The front ball bearing of a tiny motor is preloaded by a spring that pushes its outer ring forward. This part stops the inner ring on the shaft and so holds the preload. Measure forward from the inner ring's front face.

- Shaft: 1.5 mm, smooth, hardened and ground, with no groove or thread.
- Bearing: the inner ring's face is 2.25 mm across; the stationary outer ring begins at 3.25 mm.
- A pinion already planned for the shaft has its rear face at 1.1 mm.
- The stop's place is set at assembly, with the spring squeezed to its fitted height.
- Preload 0.8 N; speed 30,300 rpm.
- 3,000 a year are needed.

A shoulder at a fixed place would pass every length error on to the spring. A loose ring can slide up to the bearing while the spring is held at its height, and is then bonded there. The bore is therefore 1.55 mm, which leaves a thin gap for the adhesive on the 1.5 mm shaft.

The ring is 1 mm long, the most that fits with 0.1 mm left before the pinion. That gives π × 1.5 × 1 = 4.7 mm² of bond. At a cautious 10 N/mm² it holds 47 N, against a preload of 0.8 N.

Outside it measures 2.3 mm. This stays 0.47 mm clear of the stationary ring. It is turned, drilled and parted from brass bar in one run; being round all over, it adds little imbalance at 30,300 rpm. The outer edges are broken by 0.05 mm, which leaves a flat end 2.2 mm across: it bears on all but the outermost 0.025 mm of the inner ring's face.

The model, in FreeCAD:

```python
"""Shaft collar."""

import FreeCAD as App
import Part
from FreeCAD import Vector

SHAFT_D = 1.5
SHAFT_COLLAR_D = 2.3
SHAFT_COLLAR_L = 1
SHAFT_COLLAR_CHAMFER = 0.05
SHAFT_COLLAR_BORE_D = SHAFT_D + 0.05

r_outside = SHAFT_COLLAR_D / 2
r_inside = SHAFT_COLLAR_BORE_D / 2

# What is revolved about z to give a turned piece.
half_section = Part.Face(Part.makePolygon([
    Vector(r_inside, 0, 0),
    Vector(r_outside - SHAFT_COLLAR_CHAMFER, 0, 0),
    Vector(r_outside, 0, SHAFT_COLLAR_CHAMFER),
    Vector(r_outside, 0, SHAFT_COLLAR_L - SHAFT_COLLAR_CHAMFER),
    Vector(r_outside - SHAFT_COLLAR_CHAMFER, 0, SHAFT_COLLAR_L),
    Vector(r_inside, 0, SHAFT_COLLAR_L),
    Vector(r_inside, 0, 0),
]))

collar = half_section.revolve(Vector(0, 0, 0), Vector(0, 0, 1), 360)

result = collar
Part.show(result)
```
